The last piece of a robot arm presents a tool face to ISO 9409-1-50-4-M6 and houses a small circuit board. At its back, the datum, it takes the wrist's output: a 77.9 mm spigot, 9 mm long, with eight radial M3 threads 4.3 mm from the datum, for countersunk M3 x 10 screws that keep 6 mm of grip. A rubber seam band, 8.5 mm wide, then covers the screws' heads; it needs a seat 86 mm across, from the datum on. The board is 68 mm across and 1.6 mm thick, stands on three 8 mm high M3 posts on a 59 mm circle, and needs 20 mm for plugs and wires on its other side. An M8 x 0.5 panel socket faces sideways, in line with the tool face's pin hole. Tools weigh up to 10 kg and the wrist turns them with 56 N m; overall length is limited to 65 mm, for 25 a year.

I turn a cup from 6061-T6 bar: its open end takes the wrist's spigot, and its floor is the tool face. A 78 mm socket, 9 mm deep, has a 4 mm wall, which leaves the radial screws their 6 mm of grip.

Behind it a 75 mm room runs to 42 mm. With posts and board, 23 mm remain for plugs and wires.

The floor is 10 mm thick under the 31.5 mm recess. The M6 holes are 13 mm deep from the tool face at 58 mm and end 3 mm short of the room, so no tool screw can reach the board. At 56 N m each of the four carries 56 / (4 x 0.025) = 560 N.

The body is 88 mm across. Its 6.5 mm side wall, spot-faced by 1 mm for a flat seat, leaves 5.5 mm of thread for the socket.

The part in build123d (millimetres):

```python
"""Tool flange."""

import math
from typing import NamedTuple
from build123d import *

SEAM_GAP = 2
BAND_T = 2
STAR_T = 1.52
WAVE_SPRING_H = 1.46
FRICTION_T = 0.61
RING_LIFT = 3
SPACER = (17, 18)
TUBE_RISE = 9
PLATE_FLANGE = 3
BOARD_T = 1.6
PITCH = {2: 0.4, 2.5: 0.45, 3: 0.5, 4: 0.7, 5: 0.8, 6: 1, 8: 1.25, 12: 1.75}
CLEARANCE = {2.5: 2.9, 3: 3.4, 4: 4.5, 5: 5.5, 6: 6.6, 8: 9}


class Gear(NamedTuple):
    """Hollow strain wave unit with its crossed roller bearing"""
    size: int
    od: float
    flange: float
    pcd: float
    screw: tuple
    body: float
    depth: float
    out_z: float
    length: float
    bore: float
    shaft: float
    out_d: float
    out_pcd: float
    out_screw: tuple
    in_d: float
    in_pcd: float
    in_screw: tuple
    rated: float
    peak: float
    grams: float


class Motor(NamedTuple):
    """Frameless 48 V motor, with its peak torque and the phase current for it"""
    od: float
    stack: float
    overhang: float
    gap_d: float
    bore: float
    rim: float
    torque: float
    rpm: float
    amps: float
    grams: tuple


class Module:
    """One size of joint. Its axis is z, towards the cap; the side port is on +x; the origin is where the two cross."""

    def __init__(self, name, d, wall, front, rim, top, cap_round, port, port_d, blend, spigot, depth, band, seam_at, seam_screw, seam_count,
                 ring, gear, motor, bearing, brake_spring, post_r, posts, loom_angle, plugs):
        vars(self).update({key: value for key, value in locals().items() if key != "self"})
        self.journal, self.bearing_od, self.bearing_w = bearing
        self.room = d / 2 - wall
        self.face = SEAM_GAP - front
        self.band_d = port_d + 2 * BAND_T
        self.skirt = gear.od + 0.6
        self.seat = gear.out_z - front
        self.input = gear.length - 1 - front
        self.stack = self.input + 3
        self.shoulder = self.stack + motor.stack
        self.shoulder_d = motor.od - 2 * motor.rim
        self.sleeve = motor.od / 2 + 4.5
        self.plate = self.shoulder + motor.overhang + 1.5
        self.plate_top = self.plate + 1 + self.bearing_w
        self.deck = self.plate_top - PLATE_FLANGE
        self.star = self.plate_top + WAVE_SPRING_H + FRICTION_T
        self.shaft_end = self.star + STAR_T + FRICTION_T
        self.hub_seat = self.plate_top + 3 + gear.in_screw[0]
        self.pin_r = self.journal / 2 + 11
        self.hub_r = self.journal / 2 + 4
        self.board = self.plate_top + posts[0]
        self.board_top = self.board + BOARD_T
        self.board_r = post_r + 4
        self.board_flat = self.board_r - 9
        self.post_top = self.board_top + posts[1]
        self.ring_seat = self.board_top + RING_LIFT
        self.tube_bearing = self.ring_seat - SPACER[1]
        self.tube_length = self.board_top + TUBE_RISE + front + depth
        self.out_sink = gear.out_screw[0] + 0.5


SMALL = Module("Small", d=90, wall=4, front=58, rim=35, top=60, cap_round=10, port=57.7, port_d=86, blend=3.5,
               spigot=78, depth=9, band=8.5, seam_at=4.3, seam_screw=(3, 10), seam_count=8, ring=12,
               gear=Gear(17, 84, 7, 74, (3, 12), 64, 28.5, 20, 56.5, 19, 24, 54, 40, (3, 10), 32, 25.5, (3, 35), 31, 70, 800),
               motor=Motor(60, 10, 4.5, 43, 33, 1.8, 0.75, 3000, 4.5, (68, 70, 54)), bearing=(30, 37, 4), brake_spring=80, post_r=36, posts=(12, 15), loom_angle=-24,
               plugs={"tube": (-5, -27, 0), "port": (21, -19, 90), "motor": (22, 18, 90), "brake": (-27, 11, 90), "tube bus": (-18, -24, 0), "port bus": (26, -8, 90)})
TOOL_D, TOOL_LENGTH, TOOL_ROOM = 88, 58, 42
ISO_PILOT, ISO_RECESS, ISO_PCD = 63, 31.5, 50  # tool face to ISO 9409-1-50-4-M6
TOOL_POST_R = 29.5
TOOL_SOCKET_Z = 17
DOWN = (Align.CENTER, Align.CENTER, Align.MAX)
Z = Vector(0, 0, 1)


def polar(radius, angle, z=0):
    return Vector(radius * math.cos(math.radians(angle)), radius * math.sin(math.radians(angle)), z)


def spread(count, start=0):
    return [start + 360 * k / count for k in range(count)]


def frame(origin, z, x=None):
    return Plane(origin, x_dir=x, z_dir=z).location


def rounded(points, plane=Plane.XY):
    """A sketch through corners (x, y) or (x, y, radius), taken anticlockwise."""
    with BuildSketch(plane) as sketch:
        Polygon(*[p[:2] for p in points], align=None)
        for x, y, radius in (p for p in points if len(p) > 2 and p[2]):
            fillet(sketch.vertices().sort_by_distance((x, y, 0))[0], radius)
    return sketch.sketch


def half_section(points):
    """The sketch of a round piece, from corners (radius, z)."""
    return rounded(points, Plane.XZ)


class Holes(NamedTuple):
    """A pattern of like holes: spots are (mouth, direction); a tapped hole has its major diameter over the thread's length."""
    spots: list
    d: float
    depth: float
    thread: float = 0
    sink: float = 0
    reamed: bool = False
    fine_pitch: float = 0


def circle_of(radius, angles, z, way):
    return [(polar(radius, angle, z), way) for angle in angles]


def radial(radius, angles, z, place=Location()):
    return [((place * Pos(polar(radius, a, z))).position, (place * Pos(polar(-1, a))).position - place.position) for a in angles]


def drill(*patterns):
    """Cuts hole patterns in the part being built."""
    for holes in patterns:
        with Locations(*[frame(at, -way) for at, way in holes.spots]):
            Cylinder(holes.d / 2, holes.thread or holes.depth, align=DOWN, mode=Mode.SUBTRACT)
            if 0 < holes.thread < holes.depth:
                Cylinder((holes.d - PITCH[holes.d]) / 2, holes.depth, align=DOWN, mode=Mode.SUBTRACT)
            if holes.sink:
                Cone(holes.d / 2, holes.sink / 2, (holes.sink - holes.d) / 2, align=DOWN, mode=Mode.SUBTRACT)


def seam_spots(j, radius, place=Location()):
    return radial(radius, spread(j.seam_count, 180 / j.seam_count), -j.seam_at, place)


def port_holes(j, place):
    """Countersunk holes round a port; the seam band hides them."""
    d = j.seam_screw[0]
    return Holes(seam_spots(j, j.port_d / 2, place), CLEARANCE[d], (j.port_d - j.spigot) / 2 + 1, sink=2.24 * d + 0.4)


TOOL_SECTION = [(SMALL.spigot / 2 + 0.5, 0), (SMALL.port_d / 2, 0), (SMALL.port_d / 2, SMALL.depth), (TOOL_D / 2, SMALL.depth), (TOOL_D / 2, 48), (TOOL_D / 2 - 3.5, 51.5),
                (ISO_PILOT / 2, 51.5), (ISO_PILOT / 2, TOOL_LENGTH - 0.5), (ISO_PILOT / 2 - 0.5, TOOL_LENGTH), (ISO_RECESS / 2 + 0.5, TOOL_LENGTH),
                (ISO_RECESS / 2, TOOL_LENGTH - 0.5), (ISO_RECESS / 2, TOOL_LENGTH - 6), (0, TOOL_LENGTH - 6), (0, TOOL_ROOM), (SMALL.spigot / 2 - 1.5, TOOL_ROOM),
                (SMALL.spigot / 2 - 1.5, SMALL.depth), (SMALL.spigot / 2, SMALL.depth), (SMALL.spigot / 2, 0.5)]
TOOL_THREADS = Holes(circle_of(ISO_PCD / 2, spread(4, 45), TOOL_LENGTH, -Z), 6, 13, thread=11)
TOOL_DOWEL = Holes(circle_of(ISO_PCD / 2, [90], TOOL_LENGTH, -Z), 6.01, 6, reamed=True)
TOOL_POST_ANGLES = spread(3, 30)
TOOL_POSTS = Holes(circle_of(TOOL_POST_R, TOOL_POST_ANGLES, TOOL_ROOM, Z), 3, 8.7, thread=7)
TOOL_SOCKET_SEAT = Holes(radial(TOOL_D / 2, [90], TOOL_SOCKET_Z), 13, 1)
TOOL_SOCKET = Holes(radial(TOOL_D / 2 - TOOL_SOCKET_SEAT.depth, [90], TOOL_SOCKET_Z), 8, 6, thread=6, fine_pitch=0.5)  # mounting thread of an M8 socket to IEC 61076-2-104
TOOL_PORT = Rot(180, 0, 0)

with BuildPart() as flange:
    revolve(half_section(TOOL_SECTION), Axis.Z)
    drill(TOOL_THREADS, TOOL_DOWEL, TOOL_POSTS, TOOL_SOCKET_SEAT, TOOL_SOCKET, port_holes(SMALL, TOOL_PORT))

result = flange.part
```
